This housing sits on the outside of a camera yoke's left cheek and carries the pitch motor. Datum: the pitch axis at the cheek's outer face; x outboard, y to the rear, z up.

The cheek is rounded to a 21 mm radius about the axis and runs 42 mm high back to y = 74. It has holes for 2.2 mm tapping screws at (y, z) = (32, 15.5), (41, −15.5), (53, 15.5), and reamed holes for 3 mm dowels at (39, 15.5) and (56, −15.5). Leads come through it at (65, 8).

The motor is 35 mm across and 22 long. Its mounting face looks outboard at x = 26, with four M2.5 threads on a 19 mm circle; its lead leaves that face at y = 14. It must line up with a bearing in the housing on the opposite cheek. It carries up to 5 N and 0.08 N m.

A round cap with a 33 mm spigot and three 0.85 mm barbs snaps into the outer face. That face may lie at most 42 mm out. 150 a year.

The shape is hollow, with a motor seat, a cap's snap groove and a path for leads. A mould for that would need slides, so at 150 a year I sinter it in PA12 with 1.6 mm walls, open toward the cheek.

Its outer face lies 37 mm out and slopes back toward the cheek at the rear. A well in that face has a floor 2.5 mm thick. The motor screws up against the floor from inside, and the heads lie in the well. Sintered faces are not true enough to line up two bearings, so a rim 1.5 mm deep is bored to 35.04 mm to centre the motor, in one set-up with the two dowel holes.

The bosses for screws and dowels are 7 mm long, each tied to the nearer wall by a rib. The well is 33.3 mm across, and a groove 2.5 mm below its edge takes the cap's barbs. At the rear a 5 mm slot lets the motor's lead turn back toward the cheek.

The model, in build123d:

```python
"""Motor housing. The brief's datum, the pitch axis at the cheek's outer face, lies at x = 77, y = -25, z = 0 here; the axes point the same way."""

import math
from build123d import *

M25_CLEAR = 2.9
CORNERS = (45, 135, 225, 315)
SMALL_PILOT = 1.7
INSERT_PLAY = 0.15  # on each side of a sintered spigot
REAMED_PLAY = 0.04  # on the diameter of a pilot or a pin in a reamed hole
LEAD_IN = 0.4
WALL = 1.6  # of the sintered covers
PLATE_T = 2
GIMBAL_Y = -25
NECK_FRONT = 73
GIMBAL_MOTOR_H = 22
PITCH_MOTOR_D = 35
GIMBAL_PCD = 19
LEAD_R = 14
LEAD_BORE = 10
YOKE_HALF, YOKE_R, YOKE_BACK = 77, 21, NECK_FRONT - PLATE_T - GIMBAL_MOTOR_H
YOKE_SCREWS, YOKE_DOWELS = [(7, 15.5), (16, -15.5), (28, 15.5)], [(14, 15.5), (31, -15.5)]  # y from the program's origin, and z from the axis
YOKE_BOSS = 7
DOWEL_HOLE = 2.95
HOUSING_PLAN = [(114, -15), (113, 2), (107.5, 20), (96, 37), (81, YOKE_BACK)]
HOUSING_X, HOUSING_EDGE = HOUSING_PLAN[0][0], 3
PITCH_MOTOR_X = 81
DOME_SPIGOT_D = 33
WELL_FLOOR = 2.5
WELL_PILOT = 1.5
FINGER_BARB = 0.7
FINGER_HOOK = 2.5
UP, DOWN = (Align.CENTER, Align.CENTER, Align.MIN), (Align.CENTER, Align.CENTER, Align.MAX)


def polar(r, angle, at=(0, 0)):
    return at[0] + r * math.cos(math.radians(angle)), at[1] + r * math.sin(math.radians(angle))


def motor_holes():
    return [polar(GIMBAL_PCD / 2, a) for a in CORNERS]


def yoke_side(inset=0.0, back=YOKE_BACK):
    """The side view of the yoke: round about the pitch axis, square behind. z = 0 is the axis."""
    with BuildSketch() as side:
        with Locations((GIMBAL_Y, 0)):
            Circle(YOKE_R - inset)
            Rectangle(back - inset - GIMBAL_Y, 2 * (YOKE_R - inset), align=(Align.MIN, Align.CENTER))
    return side.sketch


def housing_body(side, wall):
    """A side housing of the yoke, on side +1 or -1; with wall, the room inside, which is open toward the cheek."""
    plan = [(side * (x - wall), y - wall * k / 4) for k, (x, y) in enumerate(HOUSING_PLAN)]
    inner, front, profile = side * (YOKE_HALF - wall), GIMBAL_Y - YOKE_R - 2, yoke_side(wall, YOKE_BACK + 3)
    with BuildPart() as body:
        with BuildSketch(Plane.XY.offset(-YOKE_R - 1)):
            with BuildLine():
                Polyline(plan[-1], (inner, plan[-1][1]), (inner, front), (plan[0][0], front), plan[0])
                Spline(*plan, tangents=((0, 1), (-side, 0.8)))
            make_face()
        extrude(amount=2 * YOKE_R + 2)
        extrude(Plane.YZ * profile, amount=HOUSING_X + 1, both=True, mode=Mode.INTERSECT)
        fillet([e for e in body.edges() if side * e.center().X > HOUSING_PLAN[-1][0] + 3 and e.bounding_box().size.Y > 1 and side * e.bounding_box().center().X > YOKE_HALF + 10], HOUSING_EDGE - wall)
    return body.part


def housing(side):
    outside, inside = housing_body(side, 0), housing_body(side, WALL)
    with BuildPart() as shell:
        add(outside)
        add(inside, mode=Mode.SUBTRACT)
        for y, z in YOKE_SCREWS + YOKE_DOWELS:  # bosses, each tied to the nearer wall
            with BuildSketch(Plane.YZ.offset(side * YOKE_HALF)):
                with Locations((y, z)):
                    Circle(2.8)
                with Locations((y, (z + math.copysign(YOKE_R - 0.5, z)) / 2)):
                    Rectangle(3, YOKE_R - 0.5 - abs(z))
            extrude(amount=side * YOKE_BOSS)
        for places, d in ((YOKE_SCREWS, SMALL_PILOT), (YOKE_DOWELS, DOWEL_HOLE)):
            with BuildSketch(Plane.YZ.offset(side * YOKE_HALF)):
                with Locations(*places):
                    Circle(d / 2)
            extrude(amount=side * YOKE_BOSS, mode=Mode.SUBTRACT)
    return shell.part


def on_axis(x, side=1):
    """On the pitch axis at x, with z pointing to that side and x pointing down."""
    return Pos(x, GIMBAL_Y, 0) * Rot(0, 90, 0) * Rot(90 - 90 * side, 0, 0)


shell, seat = housing(1), PITCH_MOTOR_X + GIMBAL_MOTOR_H
with BuildPart() as part:
    add(shell)
    with Locations(on_axis(seat)):  # a well in the outer wall carries the pitch motor
        with Locations((0, 0, -WELL_PILOT)):  # and a bored rim centres it
            Cylinder(YOKE_R - WALL + 0.2, HOUSING_X - seat - 1 + WELL_PILOT, align=UP)
            Cylinder((PITCH_MOTOR_D + REAMED_PLAY) / 2, WELL_PILOT, align=UP, mode=Mode.SUBTRACT)
            Cone(PITCH_MOTOR_D / 2 + LEAD_IN, PITCH_MOTOR_D / 2, LEAD_IN, align=UP, mode=Mode.SUBTRACT)
        with Locations((0, 0, HOUSING_X - seat - FINGER_HOOK)):
            Cylinder(DOME_SPIGOT_D / 2 + INSERT_PLAY + FINGER_BARB + 0.3, 2.8, align=DOWN, mode=Mode.SUBTRACT)
        with Locations((0, 0, WELL_FLOOR)):
            Cylinder(DOME_SPIGOT_D / 2 + INSERT_PLAY, 10, align=UP, mode=Mode.SUBTRACT)
        Cylinder(LEAD_BORE / 2, 3, align=UP, mode=Mode.SUBTRACT)
        with Locations(*motor_holes()):
            Cylinder(M25_CLEAR / 2, 3, align=UP, mode=Mode.SUBTRACT)
        with Locations((0, LEAD_R, 0)):  # the motor's lead turns to the rear here
            Box(5, 14, HOUSING_X - seat - 3, align=UP, mode=Mode.SUBTRACT)
            Box(5, 14, WELL_PILOT, align=DOWN, mode=Mode.SUBTRACT)

result = part.part
```
